A child pushes a cable plug into a driver board beside a small gear motor, and pulls it out again, with up to 20 N. The board's wires to the motor must not feel it. Design what sits between board and motor.

Distances run from the wheel axle towards the motor's tail.
- Gearbox shoulder: 25.8, facing the tail, 0.7 above the neck's flat.
- Motor neck, behind the shoulder: flat, 8.7 from the motor's axis. On it lies a strap 7 wide, 0.7 thick, over a lug at 29 to 31.5, 4 wide and 2 high.
- Board: 30.5 to 68, 22 high but only 16 from 30.5 to 34.7, 1.6 thick, inner face 11.2 from the axis; holes 2.2 at 36.3, ±4.
- Chip leads: two rows, 43.5 ±3.8. Motor wires: 50.5, ±6.
- Jack on the inner face from 55 on; plugs go in towards the axle.
- A 2.5 wide cable tie at 33.25 wraps everything.

All in mm; 600 a year.

The gap between neck and board is 11.2 - 8.7 = 2.5 mm, so the piece is a 2.5 mm plate with details on both faces. At 600 a year it is printed, solid, in PETG, lying on its motor face.

The plug's push goes from the board into two tapered pegs, with a 1 mm rim behind its edge in reserve, then through the plate, whose end butts on the gearbox shoulder with the lowest 0.7 mm of its thickness. For the pull, a window fits round the strap's lug, and two tapered ribs fill the 0.2 mm on its working side. The lug crushes them by 0.1 mm, over some 0.7 mm² together: 20 / 0.7 = 29 MPa, where PETG yields at some 45 MPa. Wedged in their 2.2 mm holes, two pegs share 20 N: 20 / 7.6 = 2.6 MPa in shear. With the board bearing on them at 0.8 mm, half its thickness, each also bends: 10 x 0.8 / 1.05 = 7.6 MPa across the layers, where printed PETG holds some 25 MPa.

Plain 2 mm pegs and a window without ribs would each leave 0.2 mm of play, so the board could shift 0.4 mm between push and pull and work the short motor wires. The ribs and the pegs, 2.4 mm at the foot and 2 mm at the tip, take up both. The board is squeezed onto the pegs with padded pliers and the plate pressed down onto the neck before the motor wires are soldered to the board.

The plate stops at 54.5 mm, short of the jack. A channel 0.8 mm deep clears the strap, two grooves 1.2 mm deep clear the chip's leads once these are cropped to 1 mm (as bought, they stand 1.3 to 2.2 mm out of the board), and 3 mm holes pass the motor wires. Side notches 2.9 mm wide keep the cable tie in place.

The part in build123d (millimetres):

```python
"""Driver retainer. Lies between a motor's neck and its driver board. x = 0 is the wheel axle, and x is negative towards the motor's tail; z = 0 is the board's inner face, with the motor at -z. The gearbox's shoulder takes the plug's push, and the strap's lug its pull."""

from build123d import *

LEFT, RIGHT = 1, -1
SIDES = (LEFT, RIGHT)
CUT = Mode.SUBTRACT
GEARBOX_H = 22.4
GEARBOX_L = 37
NOSE = GEARBOX_H / 2                       # shaft to the gearbox's nose
SHOULDER = NOSE - GEARBOX_L                # where the neck begins
NECK_FLATS = 17.4
STRAP_W, STRAP_T = 7, 0.7
LUG_FRONT = -31.5
LUG_REAR = -29
LUG_W = 4
MOTOR_TAG = (-50.5, 6)                     # solder tags, along the motor and to each side
DRIVER_FRONT, DRIVER_REAR, DRIVER_H = -68, -30.5, 22      # from the axle
DRIVER_X = 11.2                                           # the board's inner face, from the gearbox's middle
TIE_Y = -33.25
TIE_W = 2.5
TIE_WAIST = 16
CHIP_Y = -43.5
BOARD_T = 1.6
PITCH = 2.54
JACK_L = 13


def row(count, pitch=PITCH):
    return [(k - (count - 1) / 2) * pitch for k in range(count)]


RETAINER_PEGS = [(-36.3, y) for y in row(2, 8)]


def block(x, y, z, mode=Mode.ADD):
    """A box between two values on each axis."""
    spans = [sorted(v) if isinstance(v, tuple) else (-v, v) for v in (x, y, z)]
    with Locations(tuple((a + b) / 2 for a, b in spans)):
        Box(*(b - a for a, b in spans), mode=mode)


def rod(d, x=0, y=0, z=0, mode=Mode.ADD):
    """A cylinder along the axis that has two values."""
    at = (x, y, z)
    k = next(i for i, v in enumerate(at) if isinstance(v, tuple))
    with Locations(tuple(sum(v) / 2 if i == k else v for i, v in enumerate(at))):
        Cylinder(d / 2, abs(at[k][1] - at[k][0]), rotation=[(0, 90, 0), (90, 0, 0), (0, 0, 0)][k], mode=mode)


back, half, rim = NECK_FLATS / 2 - DRIVER_X, DRIVER_H / 2, DRIVER_REAR + 0.2
front = DRIVER_FRONT + JACK_L + 0.5
with BuildPart() as part:
    block((front, SHOULDER), half, (back, 0))
    block((rim, rim + 1.6), half, (0, 1))
    for x in row(2, 7.62):  # room for the chip's leads
        block((CHIP_Y + x - 1.1, CHIP_Y + x + 1.1), half - 1.2, (-1.2, 0), CUT)
    for y in row(2, 2 * MOTOR_TAG[1]):
        rod(3, MOTOR_TAG[0], y, (back, 0), CUT)
    block((front, SHOULDER), STRAP_W / 2 + 0.2, (back, back + STRAP_T + 0.1), CUT)
    block((LUG_FRONT - 0.1, LUG_REAR + 0.2), LUG_W / 2 + 0.1, (back, 0), CUT)  # window for the lug
    for y in row(2, 2.4):  # tapered ribs, clear of the strap, that wedge on the lug and press the plate to the shoulder
        with Locations((LUG_REAR + 0.8, y, (back + STRAP_T + 0.1) / 2)):
            Cone(0.7, 1, -back - STRAP_T - 0.1)
    for side in SIDES:
        block((TIE_Y - TIE_W / 2 - 0.2, TIE_Y + TIE_W / 2 + 0.2), (side * TIE_WAIST / 2, side * half), (back, 0), CUT)
    for x, y in RETAINER_PEGS:  # tapered, to wedge in the board's 2.2 holes
        with Locations((x, y, BOARD_T / 2)):
            Cone(1.2, 1, BOARD_T)

result = part.part
```
